Upper plate of a drone's nose frame. Datum: x forward from craft centre, y left, mm.

M3 through bolts: x 383, 417 at y ±46, ±60, ±178; x 252.5, 358 at y ±151; x 416, 438 at y ±21. Pegs, 3.2: x 418.5, y ±75, ±160. Side plates end at x 376, y ±157.

M3 threads needed: (329, ±102.5), (329, ±141.5), (242.5, ±126), (322.5, ±151.5). Press-in sockets, 6: (383, ±118). Autopilot, M3: x 334, 360, y ±36. Button, 8: (416.5, −126). Driver access: x 331, 369, y ±72.

Keep open: batteries, x 234.5–323, y ±101; trough, x 249–309, y ±124; plugs, x 340–387, y ±30; cables, 37 × 31 at (355, ±114.5), 30 × 14 at (347, ±52).

Each arm lifts 420 N at y ±178. Outdoors, 50 yearly.

This is a flat plate full of holes that also takes the arms' lift. I laser-cut it from 1.5 mm 7075 aluminium and anodise it. No tool is needed, and a changed hole costs nothing.

The battery well makes it a U, open toward the bay. Ahead of the side plates it widens from y 157 to 186, so that both bolts of each outer arm clamp land in it. The lift passes the inside corner where a side plate ends, so that corner is rounded out to 6 mm; left sharp, it would gather the stress.

A 1.5 mm sheet holds too little thread for M3. Press-in nuts go into 4.2 mm seats, reamed after cutting, and the cover's sockets into reamed 6 mm seats. At about 87 HRB, 7075-T6 is too hard for common steel press-in nuts, which suit sheet up to about 80 HRB, so I order the hardened kind made for stainless sheet. Bolts get 3.4 mm holes. Four 6.5 mm holes let a driver through to the screws below. The openings for cables have rounded corners, and the two of 37 × 31 mm take rubber edging.

The model, in CadQuery:

```python
"""Front upper deck."""

import math
import cadquery as cq


def cos(degrees):
    return math.cos(math.radians(degrees))


def both(half):
    """A whole outline from its half on the side of +y."""
    return [(x, -y) for x, y in half[::-1]] + list(half)


def shifted(points, dx, dy=0):
    return [(x + dx, y + dy) for x, y in points]


ROTOR_RADIUS = 800  # the six motors stand on a regular hexagon
BEAM_X = ROTOR_RADIUS * cos(60)
BAY_X = -15  # the bay lies a little ahead of the centre; this one x is counted aft
BAY_HALF = 218  # to each bulkhead
CLEAR = {3: 3.4, 4: 4.5}
CLINCH_HOLE = 4.2
ACCESS_D = 6.5  # lets an M3 screw and its driver through a deck
PRINT_PLAY = 0.2
DECK_T = 1.5
FRAME_Y = 157
FRAME_HALF = 376
DECK_NOSE = [(377, FRAME_Y), (377, 186), (424, 186), (424, 56), (444, 32)]
DECK_CORNER = 3
DECK_RELIEF = 6  # the radius that rounds out the inside corner in which a side frame ends
PLUG_WINDOW, PLUG_WINDOW_W = {"front": (340, 387), "rear": (324, 387)}, 60  # the hand hole over the board's plugs, inside the gasket
CLAMP_Y = (46, 60, 178)
CLAMP_BOLT = 17
BLOCK_T = 12
BLOCK_BOLT = 18
BLOCK_Y = FRAME_Y - BLOCK_T / 2
GUARD_PEGS = [(418.5, 75), (418.5, 160)]
BAY = {"front": -BAY_X, "rear": BAY_X}
DECK_EDGE = {end: bay + BAY_HALF + DECK_T for end, bay in BAY.items()}
STRINGER_SCREWS = [(8, 126), (88, 151.5)]
FOLD_X = 458
FORK_BOLTS = [(x, y) for x in (-42, -20) for y in (-21, 21)]  # from the pins' line
PACK_X = {end: bay + 264 for end, bay in BAY.items()}
WELL = (44, 101)  # half sizes
TROUGH, TROUGH_T = (28, 122, 231.5), 2  # lines the upper deck's notch for the packs' leads: half width, y of its end, and its floor
QS8_AT = (31, 122)  # where a pack's plug and socket meet, from the pack's centre
HOLDER_SCREWS = [(19, -19.5), (19, 19.5)]
DIVE_SLOT, DIVE_CORNER = (355, 114.5, 37, 31), 6  # the packs' leads go down through it
BOARD_X = 350
BOARD_SCREWS = [(x, y) for x in (-19, 19) for y in (-72, 72)]
LINK_AT = (-12, 45)
PILOT_X = 347
ISOLATORS = [(x, y) for x in (-13, 13) for y in (-36, 36)]
PILOT_SLOT = (52, 30, 14)  # y, length and width of the way for its leads
BUTTON_AT, BUTTON_D = (416.5, -126), 8  # on the upper deck, outside the cover and above the blades
COVER_POSTS = {"front": (383, 118, 6), "rear": (378, 84, 10)}  # x, y and length of the receptacles for the cover's quarter-turn studs
RECEPTACLE_D = 6


def blocks_x(end):
    """The outer face of each corner block, and the way in which it reaches."""
    return (DECK_EDGE[end], 1), (FRAME_HALF, -1)


def block_bolts(end):
    """The first two stand at the bay, and go through the stringers too."""
    return [(x + way * BLOCK_BOLT, side * BLOCK_Y) for x, way in blocks_x(end) for side in (-1, 1)]


def deck_bolts(end):
    clamps = [(BEAM_X + way * CLAMP_BOLT, side * y) for y in CLAMP_Y for side in (-1, 1) for way in (-1, 1)]
    return clamps + block_bolts(end)[2:] + [(FOLD_X + x, y) for x, y in FORK_BOLTS]


def socket_screws(end):
    return [(PACK_X[end] + QS8_AT[0] + x, side * QS8_AT[1] + y) for side in (-1, 1) for x, y in HOLDER_SCREWS]


def stringer_screws(end):
    return shifted(both(STRINGER_SCREWS), DECK_EDGE[end])


def deck_outline(end):
    """What the upper and the lower deck of an end share: outline, well and bolt holes."""
    well_end = PACK_X[end] + WELL[0]
    half = [(well_end, WELL[1]), (DECK_EDGE[end], WELL[1]), (DECK_EDGE[end], FRAME_Y), *DECK_NOSE]

    def rounded(edge):
        """All corners but the two notches: the side frames end in them."""
        at = edge.Center()
        return math.dist((at.x, abs(at.y)), DECK_NOSE[0]) > 1

    return (
        cq.Workplane("XY")
        .polyline(both(half))
        .close()
        .extrude(DECK_T)
        .edges("|Z")
        .filter(rounded)
        .fillet(DECK_CORNER)
        .pushPoints(both(shifted(DECK_NOSE[:1], -DECK_RELIEF)))
        .circle(DECK_RELIEF)
        .cutThruAll()
        .pushPoints(deck_bolts(end) + block_bolts(end)[:2] + both(GUARD_PEGS))
        .circle(CLEAR[3] / 2)
        .cutThruAll()
    )


def clinch_seats(end):
    """In an upper deck: place and diameter of the seats for the cover's receptacles, and for the nuts of saddles and stringers."""
    return [(at, RECEPTACLE_D) for at in both([COVER_POSTS[end][:2]])] + [(at, CLINCH_HOLE) for at in socket_screws(end) + stringer_screws(end)]


def window(x, y, length, width, corner):
    """A rounded rectangle to cut from a deck."""
    return cq.Workplane("XY").center(x, y).rect(length, width).extrude(DECK_T).edges("|Z").fillet(corner)


end = "front"

holes = clinch_seats(end) + [(at, ACCESS_D) for at in shifted(BOARD_SCREWS, BOARD_X)]  # unplugged and unscrewed, the board slides into the empty well
if end == "front":
    holes += [(at, CLEAR[3]) for at in shifted(ISOLATORS, PILOT_X)] + [(BUTTON_AT, BUTTON_D + 0.2)]
(first, last), rim = PLUG_WINDOW[end], TROUGH_T + PRINT_PLAY

deck = deck_outline(end)
for at, diameter in holes:
    deck = deck.pushPoints([at]).circle(diameter / 2).cutThruAll()
deck = deck.cut(window((first + last) / 2, 0, last - first, PLUG_WINDOW_W, 8))
deck = deck.cut(window(PACK_X[end], 0, 2 * (TROUGH[0] + rim), 2 * (TROUGH[1] + rim), 5))
for side in (-1, 1):
    deck = deck.cut(window(DIVE_SLOT[0], side * DIVE_SLOT[1], *DIVE_SLOT[2:], DIVE_CORNER))
    slot_x = PILOT_X if end == "front" else BOARD_X + LINK_AT[0]
    deck = deck.cut(window(slot_x, side * PILOT_SLOT[0], *PILOT_SLOT[1:], 5))

result = deck
```
